We need a support for the upper run of a robot's rubber track, which also takes up the belt's slack. The datum is the running line, midway between two toothed wheels 227 mm across and 660 apart. That line lies 115 above the wheels' axles. The belt is 96 wide, and its tooth crests slide along the line at up to 1.2 m/s. A rib 9 wide in the belt's middle stands 4.5 beyond the crests. Two M6 jack screws carry the support from below, at ±179 along the line and under the rib, and raise it by up to 30. A battery pod lies 38 below the line. At full rise the belt presses with up to 700 N, half at each end. Expect mud, grit and water, and no grease. 120 a year.

Sliding on grit without grease points to acetal, milled from strip. I make it 500 long, which leaves the wheels clear, and 36 wide. Each end falls 5 over its last 14, with a 40 mm radius at the bend, so that the teeth climb on without catching.

A groove 16 wide and 5.5 deep gives the rib 3.5 at each side and, along the flat, 1 below. The jack screws' countersunk heads lie in the groove's floor, so they too stay 1 clear of the rib.

At full rise the belt slopes down to the wheels by about 17°. At the very end the rib would lie about 4 below a level floor, so it would ride on the floor's edge and lift the teeth off. So the floor falls too: over the last 21 at each end, from 5.5 to 11 below the running line. That keeps the rib at least 1 clear all along, and about 1.6 at the very end.

The thickness is 20. At full rise 350 N acts about 57 outside each screw, which makes 20 N m. Counting only the material beside the screw's head, 14.5 deep under the groove, that is about 25 MPa, well under acetal's yield. The piece also leaves 18 above the pod at its lowest setting.

The model, in FreeCAD:

```python
"""Track skid. The belt's teeth run on y = 0, and its rib in the groove."""

import math

import FreeCAD as App
import Part
from FreeCAD import Vector

POD_L = 368
POD_END_T = 10
POD_END_X = (POD_L - POD_END_T) / 2
SKID_L, SKID_W, SKID_T, SKID_GROOVE = 500, 36, 20, (16, 5.5)  # it rises by up to 30 more under the upper run, which takes up 11 mm of belt
SKID_RAMP = 14
SKID_NOSE = 40
SKID_FALL = (21, 11)  # over so much of each end the groove's floor falls, to so far below the running line
CLEARANCE = {3: 3.4, 4: 4.5, 5: 5.5, 6: 6.6, 8: 9}  # ISO 273, medium


def countersunk(shape, places, m, depth):
    head, hole = 2.24 * m, CLEARANCE[m]
    down = Vector(0, -1, 0)
    for place in places:
        sink = Part.makeCone(head / 2 + 1, hole / 2, (head - hole) / 2 + 1, place - down, down)
        shape = shape.cut(sink).cut(Part.makeCylinder(hole / 2, depth, place, down))
    return shape


SKID_SCREWS = [Vector(end * POD_END_X, -SKID_GROOVE[1], 0) for end in (-1, 1)]

half, ramp, drop = SKID_L / 2, SKID_RAMP, 5

# the outline, with a rounded nose between the running face and each ramp
z = -SKID_W / 2
slope = math.atan2(drop, ramp)
nose_x = half - ramp - SKID_NOSE * math.tan(slope / 2)


def nose_point(end, angle):
    """The point of a nose's arc at an angle from the vertical."""
    return Vector(end * (nose_x + SKID_NOSE * math.sin(angle)), SKID_NOSE * (math.cos(angle) - 1), z)


right = [nose_point(1, a) for a in (slope, slope / 2, 0)]
left = [nose_point(-1, a) for a in (0, slope / 2, slope)]
lower = [Vector(-half, -drop, z), Vector(-half, -SKID_T, z), Vector(half, -SKID_T, z), Vector(half, -drop, z)]
outline = Part.Wire([
    Part.makeLine(lower[0], lower[1]),
    Part.makeLine(lower[1], lower[2]),
    Part.makeLine(lower[2], lower[3]),
    Part.makeLine(lower[3], right[0]),
    Part.Arc(*right).toShape(),
    Part.makeLine(right[2], left[0]),
    Part.Arc(*left).toShape(),
    Part.makeLine(left[2], lower[0]),
])
skid = Part.Face(outline).extrude(Vector(0, 0, SKID_W))

# the groove, whose floor falls at both ends as the belt does
z = -SKID_GROOVE[0] / 2
corners = [
    Vector(-half, -SKID_FALL[1], z),
    Vector(SKID_FALL[0] - half, -SKID_GROOVE[1], z),
    Vector(half - SKID_FALL[0], -SKID_GROOVE[1], z),
    Vector(half, -SKID_FALL[1], z),
    Vector(half, 1, z),
    Vector(-half, 1, z),
]
groove = Part.Face(Part.makePolygon(corners + corners[:1])).extrude(Vector(0, 0, SKID_GROOVE[0]))
skid = skid.cut(groove)
skid = countersunk(skid, SKID_SCREWS, 6, SKID_T)

result = skid.removeSplitter()
Part.show(result)
```
